Two such parts, one in each wall of a gripper's channel, guide its sliding jaws. Datum: middle of the face nearest the jaws, X along the travel, Y into the wall.

- Seat: an anodised groove in an aluminium wall, 11 mm high, floor at Y 4, wall face at Y 3. It is 96 mm long, with a cap across each end.
- Clearance holes for M3 screws from outside at X ±14 and ±34. Their tips reach Y 0.3.
- Jaw: grooved to match flanks at 45° that start 5 mm apart at Y 0. It covers them to Y 2.8.
- Load: up to 6,450 N square to one flank, over 36.3 mm of length.
- The part is slid in endways past jaws already lying in the channel.
- Grease, some coolant; 10 million cycles.
- 3,000 a year.

The flank load is 6,450 N on 36.3 × 4 mm, about 44 MPa. A hard, greased plain surface carries that without rolling elements. Coolant may reach it, so I take 420 stainless, milled from bar, hardened to 54 HRC and ground on back, sides and flanks.

The root is 10.93 mm high, because anodising narrows the 11 mm seat. The back's long edges are chamfered 0.3 mm to clear the corners of the groove, so the back lies flat on its floor.

Four M3 threads run right through the 4 mm thickness. The screws pull from outside and leave the sliding side free of heads. At 95.8 mm long, the rail has 0.2 mm to spare between the caps. A 0.6 mm lead-in all round each end lifts and centres the jaws as the rail slides in.

The part in CadQuery (millimetres):

```python
"""Guide rail."""

import cadquery as cq

HEAD_L = 96
LEAD_IN = 0.3
RAIL_SCREW_X = (-34, -14, 14, 34)
RAIL_H = 11
RAIL_TIP_H = 5
RAIL_T = 4
RAIL_PLAY = 0.07
RAIL_L = HEAD_L - 0.2
RAIL_LEAD = 0.6  # all round each end; on the flanks it lifts a jaw that lies 0.85 low
BOTH = (1, -1)
RAIL_THREADS = 3

root = (RAIL_H - RAIL_PLAY) / 2
side = [(RAIL_T, root), (root - RAIL_TIP_H / 2, root), (0, RAIL_TIP_H / 2)]
rail = (
    cq.Workplane("YZ")
    .polyline(side + [(y, -z) for y, z in reversed(side)])
    .close()
    .extrude(RAIL_L / 2, both=True)
    .faces("<X or >X")
    .edges()
    .chamfer(RAIL_LEAD)
)

# The back's edges clear the corners of the seat
clearance = (
    cq.Workplane("YZ")
    .pushPoints([(RAIL_T, j * root) for j in BOTH])
    .polygon(4, 2 * LEAD_IN)
    .extrude(RAIL_L / 2, both=True)
)
rail = rail.cut(clearance)

result = (
    rail.copyWorkplane(cq.Workplane("XZ"))
    .pushPoints([(x, 0) for x in RAIL_SCREW_X])
    .hole(RAIL_THREADS)
)
```
